- Fixed internal gear of an 8:1 planetary drive, where a 12-tooth sun drives and the planet carrier is the output.
- Heights from its front face. Three planets with 36 teeth, module 0.4, 20°, profile shift 0.64, 15.6 mm over the tips, run on a 20 mm circle, from 0.3 to 7.3.
- It sits in an aluminium barrel, 44.0 mm bore, which ends at 10.6. Eight M2.5 screws come through from the front on a 40.5 mm circle and reach 4.7 deep. A 2.05 mm hole in the barrel's seat, 2.5 deep, at 11.25° from a screw on that circle, anticlockwise seen from behind, sets its angle.
- The front face also clamps a bearing's 37 mm outer ring, through a 0.1 mm shim.
- A second bearing, 37 mm outside, lies from 8.4 to 12.4 and must float.
- Behind 10.6, screw heads reach in to 43 mm diameter; spokes turn at 12.9.
- Peak reaction 20.3 N m, 387 N a mesh; 400 N on the rear bearing; -20 to 65 °C.
- 1,000 a year.

An 8:1 drive with a 12-tooth sun needs 84 teeth. Hollow flanks against the planets keep contact stress near 620 MPa at peak, so toughened 42CrMo4 is enough and needs no hardening after cutting. I turn the blank and broach the teeth, which 1,000 a year justifies. The broach passes straight through, because the bearing seat behind is wider, 37.02 mm against 35.8 mm at the tooth roots.

The outside is 44.03 mm. The aluminium outgrows the steel by about 0.023 mm at 65 °C, so little or no press remains, and the torque is carried by friction under the eight screws' clamping. Their threads leave 0.5 mm of wall outside. A 2 mm reamed hole takes the dowel that sets the angle.

The teeth end at 8.2, which leaves the rear bearing 0.2 mm of room to float. A press seat of 36.99 mm would grip it: that is 0.01 mm under the ring, and the barrel's press closes the seat by about 0.007 mm more, or 0.012 mm at -20 °C, where the aluminium has shrunk 0.020 mm further than the steel. A G6 bore, which may start at 37.009 mm, could still grip by 0.003 mm in the cold. So the seat is drawn at 37.02 mm and bored to between 37.014 and 37.025 mm, which leaves at least 0.002 mm free at -20 °C. Round it the body steps down to a 39.5 mm collar, clear of the screw heads and 0.5 mm short of the spokes.

The model, in CadQuery:

```python
"""Ring gear."""

import math
import cadquery as cq

BIG_D = 37
BIG_W = 4
DOWEL_D = 2
DOWEL_L = 6
DOWEL_PROUD = 2
BIG_SHIM_T = 0.1
M25 = 2.5
M25_PITCH = 0.45
TAP_ROOM = 1  # drilled beyond a blind thread
EDGE, LEAD_IN, TAPER = 0.2, 0.3, 3  # beside thin walls a lead-in is TAPER times as long as it is wide
SEAT_PLAY = 0.02  # bored 37.014 to 37.025: the rear bearing floats, even when the cold barrel squeezes its seat
MODULE, PRESSURE_ANGLE = 0.4, 20
RING_TEETH = 84
RING_SHIFT = 1.78
RING_TIP_D = 34.2
BACKLASH = 0.015  # off each gear's teeth: 10.7 arcmin at the output
SHEETS = 28
SHEET_T = 0.35
STACK = SHEETS * SHEET_T
LOBE_H = 4
FLANGE_T = 3.7
LOBES = 8
LIP_T = 3
RING_SCREW_CIRCLE = 40.5
STATOR_SEAT = LOBE_H + FLANGE_T
RING_SEAT = LIP_T + BIG_W + BIG_SHIM_T
RING_D, RING_PRESS, COLLAR_D, COLLAR_H = 44, 0.03, 39.5, 2
RING_H = STATOR_SEAT + STACK - RING_SEAT
RING_FACE_W = 8.2
RING_THREAD, DOWEL_SEAT = 5.5, DOWEL_L - DOWEL_PROUD
PIN_PILOT = 0.6
MOUNT_ANGLE = 180 / LOBES
DOWEL_ANGLE = MOUNT_ANGLE / 2


def polar(r, angle):
    return r * math.cos(math.radians(angle)), r * math.sin(math.radians(angle))


def half_tooth(teeth, shift, thinned, r):
    """Half the angle that an involute tooth spans at radius r."""
    alpha = math.radians(PRESSURE_ANGLE)
    at = math.acos(min(MODULE * teeth / 2 * math.cos(alpha) / r, 1))
    pitch_half = (math.pi / 2 + 2 * shift * math.tan(alpha) - thinned / MODULE) / teeth
    return math.degrees(pitch_half + math.tan(alpha) - alpha - math.tan(at) + at)


def toothed(teeth, shift, thinned, low_d, tip_d, floor_d):
    """Section of a spur gear: involute flanks from low_d to tip_d, and gaps that round off to floor_d."""
    radii = [(low_d + (tip_d - low_d) * f) / 2 for f in (0, 0.4, 1)]
    flank = [(r, half_tooth(teeth, shift, thinned, r)) for r in radii]
    pitch = 360 / teeth
    section = cq.Workplane("XY").moveTo(*polar(radii[0], -flank[0][1]))
    for a in (k * pitch for k in range(teeth)):
        rise, fall = ([polar(r, a + side * half) for r, half in flank] for side in (-1, 1))
        section = (
            section.threePointArc(rise[1], rise[2])
            .threePointArc(polar(tip_d / 2, a), fall[2])
            .threePointArc(fall[1], fall[0])
            .threePointArc(polar(floor_d / 2, a + pitch / 2), polar(radii[0], a + pitch - flank[0][1]))
        )
    return section.close()


def ring_section():
    """The opening of the ring gear, which is the section of its broach."""
    return toothed(RING_TEETH, RING_SHIFT, -BACKLASH, RING_TIP_D, MODULE * (RING_TEETH + 2 * RING_SHIFT + 1.95), RING_TIP_D)


def turned(points):
    """A turned piece from its half section, as (radius, height) points."""
    return cq.Workplane("XZ").polyline(points).close().revolve(360, (0, 0), (0, 1))


def tapped(d, pitch, depth, edge=EDGE):
    """Cutter for a blind thread in the face at z = 0."""
    drill_r = (d - pitch) / 2
    end = depth + TAP_ROOM
    return turned([
        (0, 0),
        (d / 2 + edge, 0),
        (d / 2, edge),
        (d / 2, depth),
        (drill_r, depth),
        (drill_r, end),
        (0, end + drill_r / math.tan(math.radians(140 / 2))),
    ])


top = RING_H + COLLAR_H
ring_r = (RING_D + RING_PRESS) / 2
seat_r = (BIG_D + SEAT_PLAY) / 2

ring = turned([
    (0, 0),
    (ring_r - EDGE, 0),
    (ring_r, EDGE * TAPER),
    (ring_r, RING_H),
    (COLLAR_D / 2, RING_H),
    (COLLAR_D / 2, top),
    (seat_r + LEAD_IN, top),
    (seat_r, top - LEAD_IN),
    (seat_r, RING_FACE_W),
    (0, RING_FACE_W),
])
ring = ring.cut(ring_section().extrude(RING_FACE_W))

thread = tapped(M25, M25_PITCH, RING_THREAD, EDGE / 2).val()
threads = (
    cq.Workplane("XY")
    .polarArray(RING_SCREW_CIRCLE / 2, 0, 360, LOBES)
    .eachpoint(lambda loc: thread.moved(loc))
)
ring = ring.cut(threads)

dowel_hole = turned([
    (0, 0),
    (DOWEL_D / 2 + EDGE, 0),
    (DOWEL_D / 2, EDGE),
    (DOWEL_D / 2, DOWEL_SEAT),
    ((DOWEL_D - EDGE) / 2, DOWEL_SEAT),
    ((DOWEL_D - EDGE) / 2, DOWEL_SEAT + PIN_PILOT),
    (0, DOWEL_SEAT + PIN_PILOT),
])
ring = ring.cut(dowel_hole.translate((*polar(RING_SCREW_CIRCLE / 2, DOWEL_ANGLE), 0)))

result = ring
```
